- Locks a shovel's shaft in the blade's socket.
- Datum: the shaft's axis, measured outward along the button.
- Guide: an 8.4 mm hole in the shaft's wall, from 16.1 to 17.8 mm.
- Catch: a 9 mm hole in the socket's wall, from 18.1 to 19.5 mm. A gloved thumb presses from outside.
- It rides on a sprung leaf 0.8 mm thick with a 5 mm hole. The leaf's outer face is at 14.7 mm when the button is fully out.
- A 10° ramp in the socket's mouth pushes it in. The ramp starts at 21.4 mm, which the button must pass under.
- It must stay guided when pressed below 18.1 mm.
- Load: 1,000 N along the shaft, across the button.
- Ice and melt water, no oil. 20,000 a year.

The pull has to cross from shaft to socket on a straight flank, so the dome must begin above the socket's wall. The top stands at 20.8 mm and the dome is 0.9 mm high, which puts the flank's end at 19.9 mm, 0.4 mm beyond the wall. The whole 1.4 mm bears: 1,000 / (8 × 1.4) = 89 MPa. The top still passes under the ramp's start by 0.6 mm.

Pressed just below 18.1 mm, the pin keeps 1.1 mm of flank in its guide hole, so it cannot slip out of that hole.

The body is 8 mm across and about 6.1 mm high over the leaf. A 4.9 mm shank goes through the leaf and is upset behind it to a head 6 mm across and 0.7 mm high; the shoulder takes the spring's push. The shape has no undercut before staking, so it can be cold headed from 304 stainless wire, which does not rust in melt water.

The part in FreeCAD (millimetres):

```python
"""Short button. z = 0 is the leaf's outer face, 14.7 mm from the shaft's axis; +z points outward."""

import math
import FreeCAD as App
import Part
from FreeCAD import Vector

OVAL_L = 35.6
BORE_L, BORE_W, BORE_LOBE_X = 32.2, 22.2, 9  # of the shaft, whose wall is 1.6 in the dishes, 1.7 at the ends and 2 in the corners
LOBE_Y = 7
BUTTON_D = 8
BUTTON_STAND = 3
DOME = 0.9  # lower than the shaft's wall is thick, so that the flank is still in its guide hole when the top is level with the shaft's skin
SHANK_D = 4.9
STAKE_D = 6
STAKE_H = 0.7
STRIP_W = 12
STRIP_T = 0.8


def leaf_seat(depth):
    """How far from the axis the strip lies, with its edges on the end of a bore that deep inside the shaft's."""
    bulge = (BORE_L - BORE_W) / 2 + LOBE_Y - BORE_LOBE_X
    end = 2 * math.atan(bulge / LOBE_Y)
    center = BORE_LOBE_X - LOBE_Y / math.tan(end)
    radius = BORE_L / 2 - depth - center
    return center + math.sqrt(radius**2 - (STRIP_W / 2) ** 2)


def button_height(depth):
    """Over its leaf: pressed in by this much, a button has left its hole and can be pushed along the bore."""
    return OVAL_L / 2 + BUTTON_STAND - leaf_seat(depth)


depth = 0
staked = True

top = button_height(depth)
end = STAKE_D if staked else SHANK_D
tail = STRIP_T + STAKE_H * (STAKE_D / end) ** 2
dome_r = ((BUTTON_D / 2) ** 2 + DOME**2) / (2 * DOME)

dome = Part.makeSphere(dome_r, Vector(0, 0, top - dome_r))
button = Part.makeCylinder(BUTTON_D / 2, top + DOME).common(dome)
shank = Part.makeCylinder(SHANK_D / 2, STRIP_T, Vector(0, 0, -STRIP_T))
stake = Part.makeCylinder(end / 2, tail - STRIP_T, Vector(0, 0, -tail))

result = button.multiFuse([shank, stake]).removeSplitter()
Part.show(result)
```
